- Job: the large wheel of a compound gear in a servo, reducing speed by 4.1 to 4.3.
- Driver: a steel pinion at 9.3 mm centres with 9 teeth, module 0.4, 25° pressure angle, profile shift +0.42, tip diameter 4.66 mm.
- It is fixed on a second pinion with 11 teeth, module 0.5, 25°, shift +0.5. At one end those teeth are ground down to 5.6 mm diameter over 3.2 mm.
- Datum: that end face. It is the gear's thrust face and must stay proud of the wheel. The full teeth begin at 3.2 mm, and another gear passes at 3.5 mm.
- Room: 16 mm in diameter. The output shaft, 5.88 mm in diameter here, reaches just inside it, at 10.85 mm centres from this gear.
- Load: 2.5 N·m at stall, both ways, greased.
- Quantity: 10,000 a year.

At 9.3 mm centres and module 0.4, 38 teeth give 4.22:1. A profile shift of −0.66 brings the pair to that distance. The tip diameter is 15.5 mm, which leaves 0.26 mm to the wall of the room and 0.17 mm to the output shaft.

The tooth load is 2.5 N·m/7.52 mm = 332 N. I make the face 3.1 mm, all the stub allows with its end 0.1 mm proud. That gives 332/(3.1 × 0.4) = 268 MPa, about 900 MPa at the root with a form factor of 3.4. So the wheel is 420 stainless steel, hardened to yield at about 1,450 MPa.

The hole copies the pinion's tooth form, cut off at 5.58 mm. Its teeth carry the torque, and the 0.02 mm press on the stub only centres the wheel. The blank is turned and the hole broached. The outer teeth are hobbed on an arbor through that hole, which keeps them true to it.

CAD program (build123d, mm):

```python
"""Third gear wheel. z = 0 is the wheel's own face, 0.1 mm in from the datum, the pinion's end face."""

import math
from collections import namedtuple
from build123d import *

Gear = namedtuple("Gear", "module teeth shift addendum pressure backlash")  # the backlash comes off each tooth
STRONG = (25, 0.015)
WHEEL_3 = Gear(0.4, 38, -0.66, 1, *STRONG)
PINION_3 = Gear(0.5, 11, 0.5, 0.9, *STRONG)
HOB_CORNER = 0.25
FACE_3 = 3.1
STUB_3 = 5.6
STUB_PRESS = 0.02


def tip_radius(gear):
    return gear.module * (gear.teeth / 2 + gear.shift + gear.addendum)


def root_radius(gear):
    return gear.module * (gear.teeth / 2 + gear.shift - 1.25)


def flank(gear, outer):
    """(radius, half the tooth's angle) from the root circle out to a radius: the fillet that the hob's corner leaves, then the involute."""
    pitch, corner, pressure = gear.module * gear.teeth / 2, HOB_CORNER * gear.module, math.radians(gear.pressure)
    half = gear.module * (math.pi / 4 + gear.shift * math.tan(pressure)) - gear.backlash / 2
    deep = pitch - root_radius(gear) - corner
    aside = half + deep * math.tan(pressure) + corner / math.cos(pressure)
    points = []
    for lean in map(math.radians, (0, 20, 40, 58)):
        across, up = deep * math.tan(lean) + corner * math.sin(lean), pitch - deep - corner * math.cos(lean)
        points.append((math.hypot(across, up), (aside + deep * math.tan(lean)) / pitch - math.atan2(across, up)))
    base = pitch * math.cos(pressure)
    start = max(base, points[-1][0])
    for radius in (start + (outer - start) * k / 4 for k in (1, 2, 3, 4)):
        roll = math.acos(base / radius)
        points.append((radius, half / pitch + math.tan(pressure) - pressure - math.tan(roll) + roll))
    return points


def toothed(gear, outer):
    """A spur gear's outline out to a radius, with a tooth on +x."""
    side, pitch = flank(gear, outer), 2 * math.pi / gear.teeth
    at = lambda radius, angle: (radius * math.cos(angle), radius * math.sin(angle))
    rising, falling = [at(r, -half) for r, half in side], [at(r, half) for r, half in reversed(side)]
    root, root_half = side[0]
    with BuildLine() as tooth:
        Spline(*rising)
        ThreePointArc(rising[-1], (outer, 0), falling[0])
        Spline(*falling)
        ThreePointArc(falling[-1], at(root, pitch / 2), at(root, pitch - root_half))
    with BuildSketch() as outline:
        make_face([place * edge for place in PolarLocations(0, gear.teeth) for edge in tooth.edges()])
    return outline.sketch


gear = WHEEL_3
face = FACE_3
mate = PINION_3
stub_d = STUB_3

with BuildPart() as part:
    with BuildSketch():
        add(toothed(gear, tip_radius(gear)))
        add(toothed(mate, (stub_d - STUB_PRESS) / 2), mode=Mode.SUBTRACT)
    extrude(amount=face)

result = part.part
```
